The arm and column of a laboratory stirrer's stand are each held by a screw that is tightened by hand. This is the knob on that screw.
- It turns an M8 × 35 hexagon bolt, whose head is 13 mm across flats and 5.3 mm high, and stays on it for good.
- With the screw tight, the clamp's face can come within 11.8 mm of the underside of the bolt's head. The knob must not touch it.
- A bare hand gives 1.8 N m, to tighten and to loosen.
- The stirrer's rear wall can lie 21.5 mm from the bolt's axis.
- Often wiped with isopropyl alcohol.
- Two on each stirrer, so 6,000 a year.

Bakelite is compression moulded round the bolt. It is hard, doesn't soften, and bears alcohol. The hexagon passes the torque on by its shape, and the hub runs 8 mm down the shank, so the head is locked in from both sides. That leaves 3.8 mm to the clamp's face.

The star is 37 mm across, which fits beside the rear wall. At its rim 1.8 N m takes 1.8 / 0.0185 = 97 N, shared by the fingers; six lobes with scoops about 4 mm deep let them push instead of rubbing. The star starts 4 mm above the underside of the bolt's head, so fingertips have about 16 mm between lobes and clamp.

The hub is 19 mm across and leaves about 2 mm of bakelite over the hexagon's corners. The knob is widest at the star's lower edge and tapers both ways from there, and the scoops widen upwards, so a plain two-part mould releases it.

CAD program (CadQuery, mm):

```python
"""Clamp knob."""

import math
import cadquery as cq

BOLT_L, BOLT_AF, BOLT_HEAD = 35, 13, 5.3
STAR_D, STAR_LOBES, STAR_SCOOP_D, STAR_SCOOP_AT = 37, 6, 13, 21
STAR_HUB_D, STAR_HUB_Z, STAR_Z, STAR_TOP = 19, -8, 6, 19


def turned(profile, rounds=()):
    """A body of revolution about Z from (radius, z) corners; rounds are (index of a corner, radius)."""
    section = cq.Sketch().polygon([*profile, profile[0]])
    for k, radius in rounds:
        corner = cq.selectors.NearestToPointSelector((*profile[k], 0))
        section = section.reset().vertices(corner).fillet(radius)
    return cq.Workplane("XZ").placeSketch(section.reset()).revolve(360, (0, 0, 0), (0, 1, 0))


def make_clamp_knob():
    r, hub = STAR_D / 2, STAR_HUB_D / 2
    knob = turned([(0, STAR_HUB_Z), (hub - 0.5, STAR_HUB_Z), (hub, STAR_Z - 2), (r, STAR_Z), (r - 0.3, STAR_TOP - 2), (hub, STAR_TOP), (0, STAR_TOP)], [(1, 1), (2, 2), (4, 1.5), (5, 20)])
    scoop = cq.Solid.makeCone(STAR_SCOOP_D / 2, STAR_SCOOP_D / 2 + 0.4, STAR_TOP + 1)
    scoops = (
        cq.Workplane("XY")
        .polarArray(STAR_SCOOP_AT, 0, 360, STAR_LOBES)
        .eachpoint(lambda loc: scoop.moved(loc))
    )
    return knob.cut(scoops).cut(make_clamp_bolt())


def hexagon(flats, height):
    r, edge = flats / math.sqrt(3), flats / 16
    return (
        cq.Workplane("XY")
        .polygon(6, 2 * r)
        .extrude(height)
        .intersect(turned([(0, 0), (flats / 2, 0), (r + 0.1, edge), (r + 0.1, height - edge), (flats / 2, height), (0, height)]))
    )


def make_clamp_bolt():
    shank = turned([(0, -BOLT_L), (3.4, -BOLT_L), (4, 0.6 - BOLT_L), (4, 0), (0, 0)])
    return hexagon(BOLT_AF, BOLT_HEAD).union(shank)


result = make_clamp_knob()
```
